This piece closes the rear of a gripper's air cylinder. Heights are from the gripper's mounting face.
1. Bore: 34 mm, up to a step at 7.2 mm where it narrows to 32 mm.
2. A retaining ring, DIN 472 34x1.5, fills 2 to 3.5 mm and holds the piece in. The piece is pushed in past the ring's groove.
3. An 8.3 mm bolt head on the piston comes down to 7.1 mm on the axis.
4. A 1 mm air drilling enters from the side at 8 mm and must stay open.
5. Pressure: up to 6 bar from inside, airtight.
6. It must come out for a seal change.

The yearly need is 2,000 pieces.

The room between ring and step is 3.7 mm, so the cap is 3.5 mm thick and keeps a little end play for anodising. It is turned from 6061-T6 bar, parted off and faced.

A 31.5 x 1.5 mm O-ring in the rim makes the seal. Its 1.9 mm groove leaves 0.8 mm lands, and the rim is 33.9 mm for an easy push fit.

The bolt head would pass only 0.1 mm from a flat cap, less than the end play. An 11 mm recess, 1.5 mm deep, clears it and leaves a 2 mm floor. Even if the whole cap were that thin, 6 bar would stress it to about 1.24 × 0.6 × 17² / 2² = 54 MPa, well within this alloy. The inner edge has a larger chamfer than the outer one, because it leads the way into the bore. The outer face has nothing to pull on, so low-pressure air through the side drilling has to ease the cap out; that is to be tested. With the retaining ring off, even 1 bar pushes the cap with 0.1 × π × 17² = 91 N, and it can shoot out when the O-ring lets go. The gripper must therefore be held with this end down on a thick folded cloth, fingers and face clear, before the air is let in.

CAD program (build123d, mm):

```python
"""Rear cap. z = 0 at the outer face"""

from build123d import *

EDGE = 0.3  # usual chamfer
BREAK = 0.2  # chamfer on thin lands
CAP_BORE = 34
CAP_D, CAP_T = CAP_BORE - 0.1, 3.5
CAP_RECESS_D, CAP_RECESS_DEPTH = 11, 1.5  # clears the bolt head
ORING_GROOVE_W = 1.9
ORING_GLAND = 1.2
CAP_ROOT = CAP_BORE - 2 * ORING_GLAND


def half_section(*points):
    """A closed outline of (radius, z), to revolve about z."""
    return Face(Wire.make_polygon([(r, 0, z) for r, z in points]))


rim, root, land = CAP_D / 2, CAP_ROOT / 2, (CAP_T - ORING_GROOVE_W) / 2
with BuildPart() as cap:
    revolve(half_section((0, 0), (rim - BREAK, 0), (rim, BREAK), (rim, land), (root, land), (root, CAP_T - land),
                         (rim, CAP_T - land), (rim, CAP_T - EDGE), (rim - EDGE, CAP_T), (0, CAP_T)))
    with BuildSketch(Plane.XY.offset(CAP_T)):
        Circle(CAP_RECESS_D / 2)
    extrude(amount=-CAP_RECESS_DEPTH, mode=Mode.SUBTRACT)

result = cap.part
```
